This body carries a drone's line release. The datum is midway between two 10 mm rails, 116 mm apart, at their axes' height; x points to the servo and y to the tail. Tapped clamp halves close on the rails from above, with M3 screws 9 mm either side of each rail at y = -8. A 3.92 mm pin slides along x, 18.5 mm below datum. Shut, its plain shank reaches from x = -20.5 to 13; it opens by 12.7 mm towards the servo and runs in two bushes 5.5 mm outside and 4 mm long. On it hangs a ring of 3 mm wire with a 17 mm eye, pulled with up to 60 N, which must fall free without hooking. The servo, 40 x 20 mm, is centred at x = 46 at pin height, with its ears' front faces at y = 20 and M3 holes 48 x 10 mm apart. Make 20 a year.

The ring needs a gap to hang in and nothing to catch on. Two fingers reach down to 24 mm and leave a 9 mm pocket between x = -17 and -8. They are 20 mm wide, more than the ring's eye, and rounded at corners and lower edges.

The longer finger is 20 mm thick and holds both bushes far apart, so the pin stays guided when open. The short one has a plain 4.2 mm hole for the tip.

I mill the body from one piece of 6061, so pocket, servo posts and rail seats cannot shift against each other; the pin's holes are drilled through in a jig. The bridge is 7.7 mm thick. Its narrowest stretch is 12 mm wide, where 36.5 N at the rail away from the servo acts on 23 mm: about 7 MPa. Stiffness and thread room set the sizes, not strength.

Two posts, 8 mm deep, take the servo's screws. Half-round seats stop 0.3 mm short of the rail axes, so the clamps grip.

The model, in OpenSCAD:

```openscad
// Release body.

$fn = 96;

M3_CLEAR = 3.4;
CLAMP_SLIT = 0.6;
RAIL_X = 58;
RAIL_D = 10;
RAIL_BOLT_X = 9;
RELEASE_BASE_Z = -8;
RELEASE_CLAMP_Y = -8;
RELEASE_OUTLINE = [[-71, -14], [74, -14], [74, 20], [18, 20], [18, 10], [-23, 10], [-35, -2], [-71, -2]];
OUTLINE_R = 3.5;
// the long one guides the open pin; the ring swings free between them, and its eye is too small to hook on them
FINGERS = [[-23, -17], [-8, 12]];
FINGER_W = 20;
FINGER_Z = -24;
FINGER_CORNER = 2.5;
FINGER_EDGE = 2;
FINGER_HOLE_D = 4.2;
BUSH_D = 5.5;
PIN_Z = -18.5;
PIN_EYE_X = 17.5;
CRANK_R = 8.5;
LINK_L = 30;
SERVO_X = PIN_EYE_X + LINK_L + CRANK_R;
SERVO_SIZE = [40, 36.5, 20];
SERVO_EAR_Y = 20;
SERVO_HOLES = [48, 10];
SERVO_OFFSET = 10;
SERVO_POST = [7.7, 8];
eps = 0.01;

function corners(x, y) = [[x, y], [-x, y], [-x, -y], [x, -y]];

RELEASE_BOLTS = [for (x = [-RAIL_X, RAIL_X], dx = [-RAIL_BOLT_X, RAIL_BOLT_X]) [x + dx, RELEASE_CLAMP_Y]];
SERVO_SCREWS = [for (c = corners(SERVO_HOLES[0] / 2, SERVO_HOLES[1] / 2)) [SERVO_X - SERVO_OFFSET + c[0], PIN_Z + c[1]]];
SERVO_POST_X = [for (side = [-1, 1]) SERVO_X - SERVO_OFFSET + side * (SERVO_SIZE[0] + SERVO_POST[0] + 0.6) / 2];
SERVO_POST_Z = PIN_Z - SERVO_SIZE[2] / 2;

// arc that rounds corner b between its neighbours a and c
function fillet_points(a, b, c, r) =
    let (
        u = (a - b) / norm(a - b),
        v = (c - b) / norm(c - b),
        half = acos(u * v) / 2,
        centre = b + (u + v) / norm(u + v) * r / sin(half),
        from = b + u * r / tan(half) - centre,
        start = atan2(from[1], from[0]),
        turn = v[0] * u[1] - v[1] * u[0] > 0 ? 1 : -1,
        sweep = turn * (180 - 2 * half),
        n = ceil($fn * abs(sweep) / 360)
    )
    [for (i = [0:n]) centre + r * [cos(start + sweep * i / n), sin(start + sweep * i / n)]];

module outline() {
    p = RELEASE_OUTLINE;
    n = len(p);
    polygon([
        for (i = [0:n - 1])
            each (p[i][1] < 0 || i == 4
                ? fillet_points(p[(i + n - 1) % n], p[i], p[(i + 1) % n], OUTLINE_R)
                : [p[i]])
    ]);
}

// upright post with a rounded foot, standing on z = 0
module finger_corner(h) {
    rotate_extrude()
        polygon(concat(
            [[0, h], [0, 0]],
            [for (i = [0:24])
                let (a = -90 + i * 90 / 24)
                [FINGER_CORNER - FINGER_EDGE + FINGER_EDGE * cos(a), FINGER_EDGE + FINGER_EDGE * sin(a)]],
            [[FINGER_CORNER, h]]
        ));
}

module finger(x0, x1) {
    translate([(x0 + x1) / 2, 0, FINGER_Z])
        hull()
            for (c = corners((x1 - x0) / 2 - FINGER_CORNER, FINGER_W / 2 - FINGER_CORNER))
                translate(c)
                    finger_corner(RELEASE_BASE_Z - FINGER_Z + eps);
}

difference() {
    union() {
        translate([0, 0, RELEASE_BASE_Z])
            linear_extrude(-RELEASE_BASE_Z - CLAMP_SLIT / 2)
                outline();
        for (f = FINGERS)
            finger(f[0], f[1]);
        for (x = SERVO_POST_X)
            translate([x - SERVO_POST[0] / 2, SERVO_EAR_Y - SERVO_POST[1], SERVO_POST_Z])
                cube([SERVO_POST[0], SERVO_POST[1], RELEASE_BASE_Z - SERVO_POST_Z + eps]);
    }

    // rails
    for (x = [-RAIL_X, RAIL_X])
        translate([x, 0, 0])
            rotate([90, 0, 0])
                cylinder(d = RAIL_D, h = 60, center = true);

    // pin bores
    for (i = [0:1])
        translate([(FINGERS[i][0] + FINGERS[i][1]) / 2, 0, PIN_Z])
            rotate([0, 90, 0])
                cylinder(d = [FINGER_HOLE_D, BUSH_D][i], h = FINGERS[i][1] - FINGERS[i][0] + 2, center = true);

    // clamp bolts
    for (p = RELEASE_BOLTS)
        translate([p[0], p[1], RELEASE_BASE_Z - 1])
            cylinder(d = M3_CLEAR, h = -RELEASE_BASE_Z + 2);

    // servo screws
    for (p = SERVO_SCREWS)
        translate([p[0], SERVO_EAR_Y + eps, p[1]])
            rotate([90, 0, 0])
                cylinder(r = 1.5, h = SERVO_POST[1] + 2 * eps);
}
```
